Each arm of a wafer robot turns on a cage that rises 15 mm through the deck. This part is the cage's top. Datum: the turn axis.

- It must cover the deck's opening: x ±85, y -84 to 97, corner radius 6.5 mm. The deck's edge is 135 mm from the axis.
- Bearing housing, from above: 39.97 mm spigot, 59 mm flange, six M3 screws on a 51 mm circle.
- Four columns below, M6, at (±70, -70) and (±70, 80); two motor spacers, M6, at (±37.5, 65).
- Switch bar below, M3, at (±20, 50). A key reaches its set screw from above at (0, 50).
- Two 3 mm stop pins, 25.5 mm from the axis at 73.3° and 286.7°, each take 65 N.
- A leaning hand brings 8 N m through the housing.
- Clean air falls on it: no screw head may stand proud of its top.
- 1 kg or less, 120 a year.

Besides joining the arm to its cage, this part is the lid over the deck's opening. The opening's farthest corner reaches 126.3 mm from the axis, so a 260 mm disc covers it by 3.7 mm and still stays 5 mm inside the deck's edge. 

It is milled from 6061-T6 plate, 6 mm thick, and weighs 0.83 kg. Steel would weigh 2.4 kg, over the limit.

The 40 mm bore centres the bearing housing. It is cut in the same set-up as the holes for columns and motor spacers, which ties their positions to the turn axis.

Column, spacer and bar screws are countersunk from above. An M6 countersink is 3.1 mm deep and leaves 2.9 mm below it. The housing's M3 threads are blind, 5.1 mm deep.

The stop pins are pressed into 3 mm holes. A 6 mm hole lets the key through. There are two further 3 mm holes.

The model, in CadQuery:

```python
"""Disc."""

import math
import cadquery as cq

CLEAR = {2: 2.4, 3: 3.4, 4: 4.5, 5: 5.5, 6: 6.6}
COUNTERSINK = {3: 6.5, 4: 8.96, 5: 10.8, 6: 12.8}  # the highest head does not stand proud
CHAMFER = 0.3  # on both edges of the rim
COLUMN_X, POST_Y, GUIDE_Y = 70, -70, 80
POSTS = [(s * COLUMN_X, POST_Y) for s in (-1, 1)]
GUIDES = [(s * COLUMN_X, GUIDE_Y) for s in (-1, 1)]
SLAB, SLAB_TAPPED = 6, 5.1  # blind M3
DISC_D = 260
DISC_KEY_HOLE = 6
SPARE_HOLES = [(-61.5, 66), (-79.5, 38.5)]
HUB_D = 40
HOUSING_SCREW_R = 25.5
SPACERS = [(s * 37.5, 65) for s in (-1, 1)]
BAR_Y = 50
BAR_SCREWS_X = (-20, 20)
STOP_D = 3
TURN_STOP_R = 25.5
TURN_STOP_AT = 262
CARRIAGE_RANGE = (-182, 18)


def polar(radius, angle):
    return radius * math.cos(math.radians(angle)), radius * math.sin(math.radians(angle))


def turn_stops():
    """The centres of the two stop pins, which a pin that turns with the arm meets at the ends of its travel."""
    apart = 2 * math.degrees(math.asin(STOP_D / 2 / TURN_STOP_R))
    return [polar(TURN_STOP_R, TURN_STOP_AT + end + side * apart) for end, side in zip(CARRIAGE_RANGE, (-1, 1))]


disc = (
    cq.Workplane("XY")
    .circle(DISC_D / 2)
    .extrude(SLAB)
    .faces("|Z")
    .edges()
    .chamfer(CHAMFER)
    .faces(">Z")
    .workplane(origin=(0, 0, SLAB))
    .hole(HUB_D)
    .pushPoints(POSTS + GUIDES + SPACERS)
    .cskHole(CLEAR[6], COUNTERSINK[6], 90)
    .polarArray(HOUSING_SCREW_R, 30, 360, 6)
    .hole(3, SLAB_TAPPED)
    .pushPoints(turn_stops() + SPARE_HOLES)
    .hole(STOP_D)
    .pushPoints([(x, BAR_Y) for x in BAR_SCREWS_X])
    .cskHole(CLEAR[3], COUNTERSINK[3], 90)
    .pushPoints([(0, BAR_Y)])
    .hole(DISC_KEY_HOLE)  # for the key to the home switch's set screw
)

result = disc
```
